This part joins a wafer-gripping hand to a robot wrist. The hand must level without opening the arm joint. Millimetres from wrist axis and arm face.

Arm: hollow 18 mm pilot, under 8.5 tall. On a 54 mm circle: M4 screws at ±80° and ±116°, a 4 mm dowel at 30°, air ports at ±150°, sealed at the face, with M5 fittings on top.

Hand: a base plate, z 4.5 to 12.5, with a 24 mm bore, opened to 25 mm above z 7 so that it can tilt, and a 3.02 mm hole at 330° on that circle for a 3 mm dowel pressed into this part. At 60°, 180° and 300° it stands on jacks (58 mm circle, 3.2 mm flat feet at z 4), drawn down by M3 screws (36 mm circle), 1 kN each. It tilts 0.21°.

On the axis: an M8x1 plug. The arm's suction must reach the hand, and static charge the arm. Room: 70 diameter, z 12.5. ISO class 3 air. 300 yearly.

The flange has to stay flat on the arm while the hand tilts above it. I turn it from aged 17-4PH bar. A jack under 1 kN presses on a 3.2 mm flat with 1,000 / 8.04 = 124 MPa, which won't dent this steel, and the passivated surface still conducts charge to the arm.

- The disc is 4 mm thick, which leaves a 0.5 mm gap under the base plate. Tilting takes 43.5 x tan 0.21° = 0.16 mm at the jacks.
- The spigot is 23.97 mm across, 0.03 mm under its bore, and ends at z 12.3.
- Above the 8.5 mm deep pilot bore, 3.8 mm of metal holds the plug's thread. Two 2.5 mm vents beside the plug let the suction through.
- Each port has a seat of 7.9 x 0.75 mm for a 6 x 1 mm O-ring, which the arm squeezes by a quarter.
- At 64 mm diameter, about 0.5 mm of flat face remains outside those seats.

The part in build123d (millimetres):

```python
"""Wrist flange."""

from math import cos, radians, sin
from build123d import *

CLEAR = {1.6: 1.8, 2: 2.2, 2.5: 2.9, 3: 3.4, 4: 4.5}
DOWEL_FIT = 0.02  # reamed under for a press fit, over for a slip fit
LEAD_IN = 0.5
FLANGE_D, FLANGE_T = 64, 4
SPIGOT_D, SPIGOT_TOP, SPIGOT_PLAY = 24, 12.3, 0.03
PILOT_D, PILOT_DEPTH = 18, 8.5  # H7, for the arm's hollow shaft
FLANGE_PCD = 54
ARM_BOLT_ANGLES = (80, 116, 244, 280)
ARM_DOWEL_ANGLE = 30
ARM_DOWEL_D = 4
FLANGE_DOWEL_ANGLE = 330
PORT_ANGLE = 150
PORT_THREAD = 5
ORING_SEAT_D = 7.9
ORING_SEAT_DEPTH = 0.75
VENT_D, VENT_Y = 2.5, 7
PLUG_THREAD = 8  # M8 x 1, IEC 61076-2-104
LEVEL_ANGLES = (60, 180, 300)
FLANGE_SCREW_PCD = 36


def both_sides(*spots):
    return [(x, side * y) for x, y in spots for side in (1, -1)]


def on_flange(*angles, pcd=FLANGE_PCD):
    return [(pcd / 2 * cos(radians(a)), pcd / 2 * sin(radians(a))) for a in angles]


FLANGE_SCREWS = on_flange(*LEVEL_ANGLES, pcd=FLANGE_SCREW_PCD)
PORTS = on_flange(PORT_ANGLE, -PORT_ANGLE)  # air through the port at 150° opens the grip; the hand's air cylinder breathes through the one at -150°
DOWEL_D = 3
ON_FLOOR = (Align.CENTER, Align.CENTER, Align.MIN)

with BuildPart() as flange:
    Cylinder(FLANGE_D / 2, FLANGE_T, align=ON_FLOOR)
    Cylinder((SPIGOT_D - SPIGOT_PLAY) / 2, SPIGOT_TOP, align=ON_FLOOR)
    Cylinder(PILOT_D / 2, PILOT_DEPTH, align=ON_FLOOR, mode=Mode.SUBTRACT)
    rims = flange.edges().filter_by(GeomType.CIRCLE).group_by(Axis.Z)
    chamfer(rims[0] + rims[-1], LEAD_IN)
    Hole(PLUG_THREAD / 2)
    with Locations(*both_sides((0, VENT_Y))):  # the arm's extraction draws through these
        Hole(VENT_D / 2)
    with Locations(*on_flange(*ARM_BOLT_ANGLES)):
        Hole(CLEAR[4] / 2)
    with Locations(*on_flange(ARM_DOWEL_ANGLE)):
        Hole((ARM_DOWEL_D + DOWEL_FIT) / 2)
    with Locations(*on_flange(FLANGE_DOWEL_ANGLE)):
        Hole((DOWEL_D - DOWEL_FIT) / 2)
    with Locations(*[Pos(x, y) * Rot(X=180) for x, y in PORTS]):  # seats for O-rings 6 x 1
        CounterBoreHole(PORT_THREAD / 2, ORING_SEAT_D / 2, ORING_SEAT_DEPTH)
    with Locations(*FLANGE_SCREWS):
        Hole(3 / 2)

result = flange.part
```
